A museum robot needs a cover round its lower back. Positions are from a floor point on the centre line, x forward.

- It fills the skin between the skirt (top at z 189) and the rear hatch (lower edge at z 419): flat sides about 446 mm apart at x 18 (428 at the top), running into a round back at x -317 (-264 at the top).
- A deck with its top at z 288 offers M4 threads at x -24, y ±183 and x -224, y ±68, reached from above.
- Side panels 5 mm thick begin at x 19 at their foot (z 212), and at x 15 at z 418. Their rear edges need backing against a push.
- A sensor slot, z 189 to 212, stays open ahead of x -8.
- The cover must come off backward with the side panels in place, to free the battery.
- A dark line 9.4 mm wide and a light strip 8 mm wide, both 1.5 mm thick, lie below the surface. The strip's lead passes inside.
- Shoes and bags knock it. 20 a year.

The cover is curved, with fixings inside that would lock in a simple mould, and 20 a year don't pay for a complex one. I print it in PA12 powder, then fill, sand and paint it.

The wall is 5 mm, so 3 mm remain under the 2 mm grooves for dark line and light strip. Four tabs, 6 mm thick with 4.5 mm holes, lie on the deck and take M4 screws from above. Their undersides are flat, so the shell slides off backward once the screws are out.

At the front edges, two tongues a side, 3 mm thick, reach about 3 to 6 mm behind the side panels. They stand 1 mm clear and catch the edges when someone pushes. They sit behind the panels, not in a slot, so they don't hinder removal. Seams to the neighbours are 1 mm. A 7 mm hole on each side opens into the light groove for a lead.

The model, in FreeCAD:

```python
"""Hip shell."""

import math
import FreeCAD as App
import Part
from FreeCAD import Vector

WALL = 4  # formed shells and skirt
THICK_WALL = 5  # side panels and hip shell, which carry grooves
SEAM = 1  # gap between two shells
SLOT_Z0 = 189
SLOT_Z1 = 212
SLOT_END_X = -8
SIDE_Y, SIDE_TAPER, SIDE_LEAN = 221, 7, 2.5  # the side plane at x = 0 and the top of the slot
BACK_FULL = 0.56  # how full the round back is: 0.55 is an ellipse
BACK_ROWS = [(170, -316), (215, -317), (250, -311), (285, -298), (325, -283), (380, -269), (450, -260), (550, -251), (700, -240), (850, -231), (1000, -224), (1250, -213)]  # z, x of the back
TANGENT_ROWS = [(170, 0), (380, 0), (600, -18), (1250, -100)]  # z, x where the flat side runs into the back
LOW_SEAM_X = 19
HATCH_LOW = (32, 419, 14)
DARK_OUTER = [(-400, 294), (20, 277), (175, 279, 24), (5, 1081, 34), (-400, 1275)]
DARK_INNER = [(-400, 304), (20, 287), (162, 289, 14), (-4, 1073, 24), (-400, 1212)]
LIGHT_OUTER = [(-400, 403), (56, 403, 26), (-25, 1036, 40), (-400, 1180)]
LIGHT_INNER = [(-400, 413), (45, 413, 16), (-34, 1029, 30), (-400, 1169)]
GROOVE = 2
CLEAR = {2: 2.4, 2.5: 2.9, 3: 3.4, 4: 4.5, 5: 5.5, 6: 6.6, 8: 9}  # ISO 273
MID_Z = (282, 288)
HIP_TABS = [(-24, 183), (-224, 68)]
TAB_T = 6
HIP_TONGUE_X, HIP_TONGUE_Z, HIP_TONGUE_T = (6, 21.5), [(222, 276), (296, 412)], 3  # behind the side panel's lower rear edge
UP = Vector(0, 0, 1)
SIDES = {1: "left", -1: "right"}


def tan(degrees):
    return math.tan(math.radians(degrees))


def both_y(points):
    """Points (x, y, ...) and their twins across y = 0, in the order of an outline."""
    return [*points, *((p[0], -p[1], *p[2:]) for p in points[::-1])]


def outline(points):
    """The face inside corners (x, y) or (x, y, radius)."""
    spots, corners = [Vector(p[0], p[1], 0) for p in points], []
    for k, point in enumerate(points):
        here = spots[k]
        if len(point) < 3 or not point[2]:
            corners.append([here])
            continue
        back, on = (spots[k - 1] - here).normalize(), (spots[(k + 1) % len(spots)] - here).normalize()
        half = back.getAngle(on) / 2
        reach = point[2] / math.tan(half)
        corners.append([here + back * reach, here + (back + on).normalize() * (point[2] / math.sin(half) - point[2]), here + on * reach])
    edges = []
    for corner, following in zip(corners, corners[1:] + corners[:1]):
        if len(corner) == 3:
            edges.append(Part.Arc(*corner).toShape())
        if (following[0] - corner[-1]).Length > 1e-6:
            edges.append(Part.LineSegment(corner[-1], following[0]).toShape())
    return Part.Face(Part.Wire(edges))


def across(points):
    """An outline (x, z), drawn out through the robot's whole width."""
    face = outline(points).rotated(Vector(0, 0, 0), Vector(1, 0, 0), 90)
    return face.translated(Vector(0, -400, 0)).extrude(Vector(0, 800, 0))


def curve(rows, at, column=1):
    """A smooth value between rows (place, value, ...), which never overshoots them."""
    places, values = [r[0] for r in rows], [r[column] for r in rows]
    rates = [(values[k + 1] - values[k]) / (places[k + 1] - places[k]) for k in range(len(rows) - 1)]
    slopes = [rates[0], *(2 * p * q / (p + q) if p * q > 0 else 0 for p, q in zip(rates, rates[1:])), rates[-1]]
    k = min(max(sum(p <= at for p in places) - 1, 0), len(rows) - 2)
    step = places[k + 1] - places[k]
    t = (at - places[k]) / step
    return (1 + 2 * t) * (1 - t) ** 2 * values[k] + t * (1 - t) ** 2 * step * slopes[k] + t * t * (3 - 2 * t) * values[k + 1] + t * t * (t - 1) * step * slopes[k + 1]


SIDE_OUT = Vector(-tan(SIDE_TAPER), -1, tan(SIDE_LEAN)).normalize()  # outward from the right side


def side_y(x, z):
    return SIDE_Y + x * tan(SIDE_TAPER) - (z - SLOT_Z1) * tan(SIDE_LEAN)


def side_prism(points, start, end):
    """Corners (x, z) in the flat of the right side panel, drawn out from start to end along its normal."""
    corners = [Vector(x, -side_y(x, z), z) + SIDE_OUT * start for x, z in points]
    return Part.Face(Part.makePolygon(corners + corners[:1])).extrude(SIDE_OUT * (end - start))


def back_point(t, x0, y0, back):
    """The left half of the round back: t runs from 0 at (x0, y0), where it leaves the side, to 1 in the middle."""
    start, end, corner = Vector(x0, y0, 0), Vector(back, 0, 0), Vector(back, y0 - (x0 - back) * tan(SIDE_TAPER), 0)
    poles = [start, start + (corner - start) * BACK_FULL, end + (corner - end) * BACK_FULL, end]
    return sum((p * w for p, w in zip(poles, ((1 - t) ** 3, 3 * t * (1 - t) ** 2, 3 * t * t * (1 - t), t ** 3))), Vector(0, 0, 0))


def hull_point(t, z):
    x0 = curve(TANGENT_ROWS, z)
    return back_point(t, x0, side_y(x0, z), curve(BACK_ROWS, z)) + Vector(0, 0, z)


def normal(surface, t, z):
    return (surface(t + 0.001, z) - surface(t - 0.001, z)).cross(surface(t, z + 1) - surface(t, z - 1)).normalize()


def sunk(surface, t, z, depth):
    """The point at the same height that lies depth under the surface."""
    out = normal(surface, t, z)
    level = Vector(out.x, out.y, 0)
    return surface(t, z) - level * (depth / level.Length ** 2)


def touch(surface, x, z, side=1):
    """The point of the round back at x and z, and the direction outward from it."""
    t = min((k / 500 for k in range(501)), key=lambda t: abs(surface(t, z).x - x))
    at, out = surface(t, z), normal(surface, t, z)
    return Vector(at.x, side * at.y, z), Vector(out.x, side * out.y, out.z)


def flipped(point):
    return Vector(point.x, -point.y, point.z)


def back_edge(left):
    """The round back through points of its left half."""
    points = left + [flipped(p) for p in left[-2::-1]]
    spline = Part.BSplineCurve()
    spline.interpolate(Points=points, Parameters=[float(k) for k in range(len(points))])
    return spline.toShape()


def horseshoe(left, tip):
    return Part.Wire([
        Part.LineSegment(tip, left[0]).toShape(),
        back_edge(left),
        Part.LineSegment(flipped(left[0]), flipped(tip)).toShape(),
        Part.LineSegment(flipped(tip), tip).toShape(),
    ])


def hull(depth, z0, z1):
    """Sides and back between two heights, depth under the skin."""
    rings, tip_x = [], 80 + depth
    for z in (z0 + (z1 - z0) * k / 9 for k in range(10)):
        left = [sunk(hull_point, k / 10, z, depth) for k in range(11)]
        rings.append(horseshoe(left, left[0] + Vector(1, tan(SIDE_TAPER), 0) * (tip_x - left[0].x)))
    return Part.makeLoft(rings, True, False, False, 8)


DARK_LINE, LIGHT_LINE = DARK_OUTER + DARK_INNER[::-1], LIGHT_OUTER + LIGHT_INNER[::-1]
HIP_SPAN = (SLOT_Z0 - 14, HATCH_LOW[1] + 11)
LIGHT_PORTS = {"low": (-88, 408), "high": (-76, 1050)}  # x, z of the holes for the strips' leads


def hip(depth):
    return hull(depth, *HIP_SPAN)


def hip_outline():  # parted from the skirt at the height of the slot, to fit the sintering chamber
    end, top = LOW_SEAM_X - SEAM, HATCH_LOW[1] - SEAM
    return [(end, SLOT_Z1), (SLOT_END_X, SLOT_Z1), (SLOT_END_X, SLOT_Z0 + SEAM), (-400, SLOT_Z0 + SEAM), (-400, top), (end - 4, top)]


deck = MID_Z[1]

# what stays hollow
room = hip(THICK_WALL)
tab = outline([(-9, -11, 4), (100, -11, 4), (100, 11, 4), (-9, 11, 4)]).extrude(Vector(0, 0, TAB_T))
for side in SIDES:
    for (x, y), turn in zip(HIP_TABS, (90, 180)):  # tabs that lie on the middle deck
        room = room.cut(tab.rotated(Vector(0, 0, 0), UP, side * turn).translated(Vector(x, side * y, deck)))

body = across(hip_outline())
shell = hip(0).common(body).cut(room)

groove_floor = hip(GROOVE)
for line in (DARK_LINE, LIGHT_LINE):
    shell = shell.cut(across(line).cut(groove_floor))

for side in SIDES:
    at, out = touch(hull_point, *LIGHT_PORTS["low"], side)
    shell = shell.cut(Part.makeCylinder(7 / 2, 11, at - out * 10, out))

tongues = []
for z0, z1 in HIP_TONGUE_Z:
    x0, x1 = HIP_TONGUE_X
    corners = [(x0, z0), (x0, z1), (x1, z1), (x1, z0)]
    rebate = side_prism(corners, -THICK_WALL - SEAM, 0).cut(body)  # lets the shell slide off backward with the sides on
    tongue = side_prism(corners, -THICK_WALL - SEAM - HIP_TONGUE_T, -WALL).cut(rebate)
    tongues += [tongue, tongue.mirror(Vector(0, 0, 0), Vector(0, 1, 0))]
shell = shell.fuse(tongues).removeSplitter()

for x, y in both_y(HIP_TABS):
    shell = shell.cut(Part.makeCylinder(CLEAR[4] / 2, TAB_T, Vector(x, y, deck)))

result = shell
Part.show(result)
```
